Side sway in our free-standing rack is stopped by a sloping strut between each rear upright and the cross brace on the floor. Please design the strut itself.

Its upper end is welded to a vertical plate, 75 mm wide and 140 mm high. Take the middle of that plate's face as datum; the plate has a 10 mm vent hole there. The lower end is welded to a horizontal plate whose face lies 287 mm below the datum and whose middle is 297 mm inboard; it is 80 mm long in the direction of the slope and 82 mm across.

A sideways push on the rack gives 1.4 kN along the strut, either way. The welded assembly is washed and powder coated, and nothing may stay trapped inside. The frame already uses 75 x 50 x 2 tube. Quantity: 10,000 a year.

The load is small: 1.4 kN over 470 mm² of 75 x 50 x 2 tube is 3 MPa. So the frame's existing section decides the size, and no new stock is needed. It is S235, laid with its 75 mm side across the plates.

The two plate faces set a slope of 44 degrees and a centre line 413 mm long. Each end is sawn to lie flat on its plate. The cuts are 69.5 mm high at the top and 72 mm long at the bottom, so both fit their plates with room for weld at the ends.

The lower plate closes its end of the tube, and the upper one leaves only the vent in its middle, which cannot empty the corners. A half-round notch of 6 mm radius is therefore milled into the sharp tip at each end, both in the upper wall. They let the wash and hot air out.

The model, in CadQuery:

```python
"""Diagonal, drawn level. The origin is the brief's datum, +y runs down the slope and +z is the strut's upper side."""

from math import radians, sin, tan
import cadquery as cq

TUBE, TUBE_LOW, TUBE_R = 75, 50, 5  # the tube's width, height and corner radius
WALL = 2
PLATE = 3
FLANGE = 4
NOTCH_R = 6
CAP_FLOOR = 14
RAIL_BOTTOM = CAP_FLOOR + FLANGE
RAIL_TOP = RAIL_BOTTOM + TUBE_LOW
BRACE_Z = RAIL_TOP + 290
DIAGONAL_ANGLE = 44
SADDLE_Z = RAIL_TOP + PLATE
DIAGONAL_L = (BRACE_Z - SADDLE_Z) / sin(radians(DIAGONAL_ANGLE))
DIAGONAL_TIPS = (-TUBE_LOW / 2 * tan(radians(DIAGONAL_ANGLE)), DIAGONAL_L + TUBE_LOW / 2 / tan(radians(DIAGONAL_ANGLE)))


def low_tube(start, end, start_mitre=0, end_mitre=0):
    """75 x 50 tube along y. A positive mitre moves the top of the cut toward +y."""
    top = TUBE_LOW / 2
    start_shift = top * tan(radians(start_mitre))
    end_shift = top * tan(radians(end_mitre))
    bore = (
        cq.Workplane("XY", origin=(0, (start + end) / 2, 0))
        .box(TUBE - 2 * WALL, end - start + 2 * TUBE, TUBE_LOW - 2 * WALL)
        .edges("|Y")
        .fillet(TUBE_R - WALL)
    )
    return (
        cq.Workplane("YZ", origin=(-TUBE / 2, 0, 0))
        .polyline([
            (start - start_shift, -top),
            (end - end_shift, -top),
            (end + end_shift, top),
            (start + start_shift, top),
        ])
        .close()
        .extrude(TUBE)
        .edges("|Y")
        .fillet(TUBE_R)
        .cut(bore)
    )


notches = (
    cq.Workplane("XY")
    .pushPoints([(0, y) for y in DIAGONAL_TIPS])
    .circle(NOTCH_R)
    .extrude(TUBE_LOW)
)

result = low_tube(0, DIAGONAL_L, -DIAGONAL_ANGLE, 90 - DIAGONAL_ANGLE).cut(notches)
```
